Needed: the rear cover of an electric slide table, over a running belt, 3,000 a year. Datum: x back from the body's rear face, y from the table's centre line, z from the floor.

- Body section: y −20 to 38.5, full width from z 3.5 to 21.5; then 3 mm steps and slopes of one in two, to z 25.5 above and to the floor below. Keep off the floor.
- M2 threads in the body at (y −16.7, z 6.7) and (30.5, 21.4).
- Pulleys at (−10, 16), 11 across, and (15.8, 13), 12.6 across, reach x 12.1 and 13. The belt runs at x 7.6 to 11.6.
- Two 5 mm leads, one above the other about z 12.3, run back at y 29.4 to 34.4, tied to a tab that lies at y 27.9 to 29.4 and reaches x 8.5. They turn out through the corner at 30° to x, and mustn't touch the belt.
- A soft plug round them needs an opening 11.2 high, from y 30.8 round the corner and forward to the body.
- A 1.5 mm rubber gasket wants a fifth of squeeze.
- Dusty air.

A deep shell with an open front suits injection moulding, parted at its rim, so its long walls are drafted by 0.6° along x, inside and out. It is PC-ABS with 2 mm walls and 20 deep, which leaves 5 mm behind the pulley at y 15.8. The rear steps and slopes in above, as the sides do, and leaves over 2.5 mm behind the upper edge of the pulley at y −10.

Both rear corners are cut off by facets. On the lead side the facet faces 30° off the axis, so the leads leave square to it. A 1 mm rib at y 28.3, from x 9.5 to the rear wall, carries on 1 mm behind the tab and keeps them off the belt.

The opening for the plug runs out to the rim, so the cover can close over leads that are already in place. Its outer edges lean in by 3°, and the mould's halves shut on that slope instead of rubbing.

A rebate 1.2 deep squeezes the 1.5 gasket by a fifth. Two 6 mm bosses carry the screws, whose heads seat at x 15, so 20 mm screws reach 5 into the body.

The model, in FreeCAD:

```python
"""Pulley cover."""

import FreeCAD as App
import Part
from FreeCAD import Vector
from math import cos, hypot, radians, sin, tan

BODY_H = 25.5
NEAR, FAR = -20, 38.5  # the rod side and the motor side
LEDGE_LOW, LEDGE_HIGH, LEDGE_W, LEAN = 3.5, 21.5, 3, 0.5
LEDGE_R, ROOT_R, CROWN_R = 1, 0.5, 1.5
PAD_H = 0.3  # the body stands on three pads, and the covers clear the floor by as much
LEAD_Z = 12.3
CORNER_SCREWS = [(-16.7, 6.7), (35, 18.3), (32, 3.2)]
TOP_SCREW = (0, 20.5)  # one of the screws at the body's front; this cover doesn't use it
FRONT_SCREWS = [*CORNER_SCREWS, TOP_SCREW]
REAR_SCREWS = [FRONT_SCREWS[0], (30.5, 21.4)]
PAN_BORE_D = 4.2
PAN_HOLE_D = 2.4
RIM_W = 1
REAR_L, REAR_WALL, DRAFT = 20, 2, 0.6
FACET_W, FACET_ANGLE, FACET_R = 6.5, 30, 2
REAR_REBATE = 1.2
BOSS_D, REAR_SCREW_SEAT = 6, 15
RIB_Y, RIB_T, RIB_FROM = 28.3, 1, 9.5  # keeps the leads off the belt
NOTCH_Y = 30.8
NOTCH_H = 11.2
SHUT_OFF, SHUT_LAND, SHUT_FLARE = 3, 0.3, 30  # the notch's outer edges lean in, for the mould to shut on
ALONG_X = Vector(1, 0, 0)  # lays a turned piece along +x
FROM_FRONT = Vector(-1, 0, 0)  # a hole or screw that enters a face which looks to the front


def rounded(corners):
    """A face across x through (y, z, radius) corners."""
    points = [Vector(0, y, z) for y, z, r in corners]
    arcs = []
    for i, (y, z, r) in enumerate(corners):
        p = points[i]
        back = (points[i - 1] - p).normalize()
        ahead = (points[(i + 1) % len(points)] - p).normalize()
        half = back.getAngle(ahead) / 2
        middle = (back + ahead).normalize()
        reach = r / tan(half)
        arcs.append((p + back * reach, p + middle * (r / sin(half) - r), p + ahead * reach))
    edges = []
    for i, arc in enumerate(arcs):
        edges.append(Part.LineSegment(arcs[i - 1][2], arc[0]).toShape())
        edges.append(Part.Arc(*arc).toShape())
    return Part.Face(Part.Wire(edges))


def mirrored(half):
    """A symmetric outline from its right half."""
    return half + [(-u, *rest) for u, *rest in reversed(half)]


def slope_in(rise, inset=0):
    """How far in from the side a stepped corner's slope lies, rise beyond the ledge."""
    return LEDGE_W + LEAN * rise + inset * hypot(1, LEAN)


def outline_corners(inset=0, floor=PAD_H):
    """The section that body and covers share, (y, z, radius), from the motor side's foot round to the rod side's."""
    ledge_r, crown_r = max(LEDGE_R - inset, 0.4), max(CROWN_R - inset, 0.4)
    side = [
        (slope_in(LEDGE_LOW - floor - inset, inset), floor + inset, crown_r),
        (slope_in(-inset, inset), LEDGE_LOW + inset, ROOT_R + inset),
        (inset, LEDGE_LOW + inset, ledge_r),
        (inset, LEDGE_HIGH - inset, ledge_r),
        (slope_in(-inset, inset), LEDGE_HIGH - inset, ROOT_R + inset),
        (slope_in(BODY_H - LEDGE_HIGH - inset, inset), BODY_H - inset, crown_r),
    ]
    return [(FAR - w, z, r) for w, z, r in side] + [(NEAR + w, z, r) for w, z, r in reversed(side)]


def cut_off(shape, point, normal):
    """The shape without all that lies beyond a plane, on the side its normal points to."""
    return shape.cut(Part.makeCylinder(200, 200, point, normal))


def drafted(section, start, angle):
    """A convex, counterclockwise (y, z) section drawn from x = start out through the rear; a positive angle narrows it."""
    shape = Part.makeBox(REAR_L + 1 - start, 100, 100, Vector(start, -50, -50))
    for i, (y, z) in enumerate(section):
        last_y, last_z = section[i - 1]
        side = Vector(0, z - last_z, last_y - y).normalize()
        shape = cut_off(shape, Vector(start, y, z), side + Vector(tan(radians(angle)), 0, 0))
    return shape


def rear_tier(section, inset, ledge, way, edge_r):
    """One tier of the pulley cover: its section drawn out with draft and cut off by the rear face and both facets.
    way 0 is the middle tier; 1 and -1 are the tiers above and below, whose faces lean in from that ledge."""
    back, a = (LEDGE_W if way else 0), radians(FACET_ANGLE)
    tier = drafted(section, 0, DRAFT)
    for y, turn in ((0, 0), (FAR - FACET_W, a), (NEAR + FACET_W, -a)):
        out = Vector(cos(turn), sin(turn), 0)
        normal = (out + Vector(0, 0, LEAN * way)).normalize()
        tier = cut_off(tier, Vector(REAR_L, y, ledge) - out * back - normal * inset, normal)
    upright = [e for e in tier.Edges if e.CenterOfMass.x > 1 and abs(e.tangentAt(e.FirstParameter).z) > 0.5]
    tier = tier.makeFillet(max(FACET_R - inset, 0.8), upright)
    lids = sorted(tier.Faces, key=lambda f: f.CenterOfMass.z)
    lids = [lids[-1]] * (way >= 0) + [lids[0]] * (way <= 0)
    return tier.makeFillet(max(edge_r - inset, 0.4), [e for lid in lids for e in lid.Edges if e.CenterOfMass.x > 1])


def rear_form(inset=0):
    """The pulley cover as a solid, or with inset the room inside it."""
    low, high = LEDGE_LOW + inset, LEDGE_HIGH - inset
    tiers = [rear_tier([(NEAR + inset, low), (FAR - inset, low), (FAR - inset, high), (NEAR + inset, high)], inset, 0, 0, LEDGE_R)]
    for ledge, way, rise in ((LEDGE_HIGH, 1, BODY_H - LEDGE_HIGH - inset), (LEDGE_LOW, -1, LEDGE_LOW - PAD_H - inset)):
        side = [(slope_in(r, inset), ledge + way * r) for r in (-inset - 1, rise)]
        section = [(FAR - w, z) for w, z in side] + [(NEAR + w, z) for w, z in reversed(side)]
        tiers.append(rear_tier(section[::way], inset, ledge, way, CROWN_R))
    form = tiers[0].fuse(tiers[1]).fuse(tiers[2]).removeSplitter()
    ledges = [
        f for f in form.Faces
        if isinstance(f.Surface, Part.Plane) and abs(f.Surface.Axis.z) > 0.99 and low - 0.5 < f.CenterOfMass.z < high + 0.5
    ]
    slopes = [f for f in form.Faces if not low < f.CenterOfMass.z < high]
    slope_edges = [e for f in slopes for e in f.Edges]
    roots = [e for f in ledges for e in f.Edges if any(e.isSame(s) for s in slope_edges)]
    return form.makeFillet(ROOT_R + inset, roots)


def drafted_pin(d, length, start, direction):
    """A pin that widens by the draft from its diameter d at the start."""
    return Part.makeCone(d / 2, d / 2 + length * tan(radians(DRAFT)), length, start, direction)


def drafted_bar(start, y, z, angle):
    """A bar between the limits y and z, from x = start out through the rear; a positive angle narrows it."""
    return drafted([(y[0], z[0]), (y[1], z[0]), (y[1], z[1]), (y[0], z[1])], start, angle)


def rear_cover_blank():
    blank, lean = rear_form(), radians(SHUT_OFF)
    # ramp along the notch
    foot, flare = NOTCH_H / 2 + SHUT_LAND, REAR_WALL * tan(radians(SHUT_FLARE))
    points = [
        Vector(v * sin(lean), FAR + v * cos(lean), LEAD_Z - u)
        for u, v in mirrored([(foot, 0), (foot + flare, REAR_WALL)])
    ]
    ramp = Part.Face(Part.makePolygon(points + points[:1]))
    blank = blank.cut(ramp.extrude(Vector(cos(lean), -sin(lean), 0) * REAR_L))
    for y, z in REAR_SCREWS:
        blank = blank.cut(drafted_pin(PAN_BORE_D, REAR_L - REAR_SCREW_SEAT + 1, Vector(REAR_SCREW_SEAT, y, z), ALONG_X))
    return blank


blank, room, rebate = rear_cover_blank(), rear_form(REAR_WALL), rounded(outline_corners(RIM_W))
rib = drafted_bar(RIB_FROM, (RIB_Y, RIB_Y + RIB_T), (0, REAR_SCREWS[1][1]), -DRAFT)
notch = drafted_bar(0, (NOTCH_Y, FAR + 2), (LEAD_Z - NOTCH_H / 2, LEAD_Z + NOTCH_H / 2), DRAFT)

for y, z in REAR_SCREWS:
    room = room.cut(drafted_pin(BOSS_D, REAR_L, Vector(0, y, z), ALONG_X))
room = room.cut(rib)

cover = blank.cut(room)
cover = cover.cut(rebate.extrude(Vector(REAR_REBATE, 0, 0)))
cover = cover.cut(notch)
for y, z in REAR_SCREWS:
    cover = cover.cut(drafted_pin(PAN_HOLE_D, REAR_SCREW_SEAT, Vector(REAR_SCREW_SEAT, y, z), FROM_FRONT))

result = cover.removeSplitter()
Part.show(result)
```
